This part joins a light car's undriven front wheel and its brake disc, and turns on a fixed spindle.

Positions run along the axis from the tyre's middle, outward positive.

- Two sealed ball bearings 6204 with C3 clearance, 20 x 47 x 14 mm, at -44 to -30 and 7 to 21.
- Wheel: seat at 15, centre bore 56 mm, four studs on a 100 mm circle. The studs have 12.6 mm knurls, 9 mm long, and 17 mm heads.
- Brake disc: 4 mm thick, 56 mm bore, outer face at -45, four M6 screws on a 70 mm circle.
- The brake caliper comes within 65 mm of the axis between -74 and -20.
- Load at the tread, 260 mm from the axis: 1,000 N up and 900 N sideways. Brake torque: 230 Nm.
- The outer rings must not creep up to 75 °C.
- Two a year.

Nearly every face is round about one axis, so I turn the hub from 6061-T6 bar, then drill and tap it.

The side load tips the hub with 900 x 0.26 = 234 Nm, and bearings 51 mm apart answer with 4.6 kN each. Each goes in from its own end against a shoulder, where the bore narrows to 40 mm.

Aluminium grows away from steel by 47 x 11.6e-6 x 55 = 0.03 mm between 20 and 75 °C. The seats are therefore bored to 46.97 mm, and the hub is warmed to fit the bearings. This fit alone would miss the need: it leaves no grip at 75 °C, and a P6 seat at its widest, 46.979 mm, holds a ring at its smallest, 46.989 mm, by only 0.01 mm, which is gone at 38 °C. I therefore also set both outer rings in high-strength retaining compound rated to 150 °C, kept off the seals. Even if 6 kN, more than either bearing carries, dragged a ring round, the bond would bear 6,000 / (3.14 x 47 x 14) = 2.9 N/mm². Such a compound holds over 20 on steel, and half of that, allowed for warm aluminium, is still enough. A worn bearing has to be drawn out of the warmed hub, and its seat cleaned for the next.

The barrel is 82 mm across, which leaves 0.5 mm beside the stud heads and room for the disc's threads. These are 14 mm deep, and each screw takes 230 / (4 x 0.035) = 1.6 kN. The wheel flange is 126 mm across and 12 mm thick, with 12.5 mm holes that grip the knurls. Short spigots of 55.8 and 55.9 mm centre disc and wheel.

The part in OpenSCAD (millimetres):

```openscad
// Front hub. Each bearing goes in from its own end, up to the shoulder between them.

$fn = 180;
eps = 0.01;

PITCH = 1;  // M6 coarse thread, ISO 261
TAP_DRILL = 5;
WHEEL_FACE = 15;
WHEEL_PCD = 100;
PILOT_D = 56;
HUB_IN = -49;
HUB_OUT = 24;
HUB_D = 82;
HUB_FLANGE_D = 126;
HUB_FLANGE_T = 12;
HUB_MOUTH = 40;
KNURL_HOLE = 12.5;
HUB_BEARING = [20, 47, 14];  // 6204
INNER_BEARING_AT = -44;
OUTER_BEARING_AT = 7;
DISC_T = 4;
DISC_BORE = 56;
DISC_PCD = 70;

DISC_THREAD = [6, 14];
SPIGOT_D = DISC_BORE - 0.2;
HUB_PILOT_D = PILOT_D - 0.1;
HUB_SEAT = HUB_BEARING[1] - 0.03;  // P6, for C3 bearings put into the warmed hub with retaining compound, as the fit alone can come loose below 75 C

// A cylinder from z0 to z1.
module rod(d, z0, z1) {
    translate([0, 0, z0]) cylinder(h = z1 - z0, d = d);
}

module circle_of(count, d, start = 0) {
    for (k = [0 : count - 1])
        rotate([0, 0, start + 360 * k / count]) translate([d / 2, 0, 0]) children();
}

// Blind thread that goes down from z = 0, with the tap drill three pitches deeper.
module tapped_hole(size, depth) {
    rod(size, -depth, eps);
    rod(TAP_DRILL, -depth - 3 * PITCH, eps);
}

// Disc spigot, barrel, wheel flange with its stud holes, and pilot, still without the bore.
module hub_blank() {
    seat = HUB_IN + DISC_T;
    back = WHEEL_FACE - HUB_FLANGE_T;
    spigot = SPIGOT_D / 2;
    pilot = HUB_PILOT_D / 2;
    difference() {
        rotate_extrude() polygon([
            [0, HUB_IN], [spigot - 0.5, HUB_IN], [spigot, HUB_IN + 0.5], [spigot, seat],
            [HUB_D / 2, seat], [HUB_D / 2, back], [HUB_FLANGE_D / 2, back],
            [HUB_FLANGE_D / 2, WHEEL_FACE], [pilot, WHEEL_FACE],
            [pilot, HUB_OUT - 1], [pilot - 1, HUB_OUT], [0, HUB_OUT]
        ]);
        circle_of(4, WHEEL_PCD, 45) rod(KNURL_HOLE, back - eps, WHEEL_FACE + eps);
    }
}

// A 0.5 chamfer at the mouth of a bore that goes up (way = 1) or down (way = -1) from z.
module lead_in(d, z, way = 1) {
    translate([0, 0, z]) rotate([way > 0 ? 0 : 180, 0, 0]) translate([0, 0, -eps])
        cylinder(h = 0.5 + 2 * eps, r1 = d / 2 + 0.5 + eps, r2 = d / 2 - eps);
}

difference() {
    hub_blank();
    translate([0, 0, HUB_IN + DISC_T]) rotate([180, 0, 0])
        circle_of(4, DISC_PCD) tapped_hole(DISC_THREAD[0], DISC_THREAD[1]);
    rod(HUB_MOUTH, HUB_IN - eps, HUB_OUT + eps);
    rod(HUB_SEAT, HUB_IN - eps, INNER_BEARING_AT + HUB_BEARING[2]);
    rod(HUB_SEAT, OUTER_BEARING_AT, HUB_OUT + eps);
    lead_in(HUB_SEAT, HUB_IN);
    lead_in(HUB_SEAT, HUB_OUT, -1);
}
```
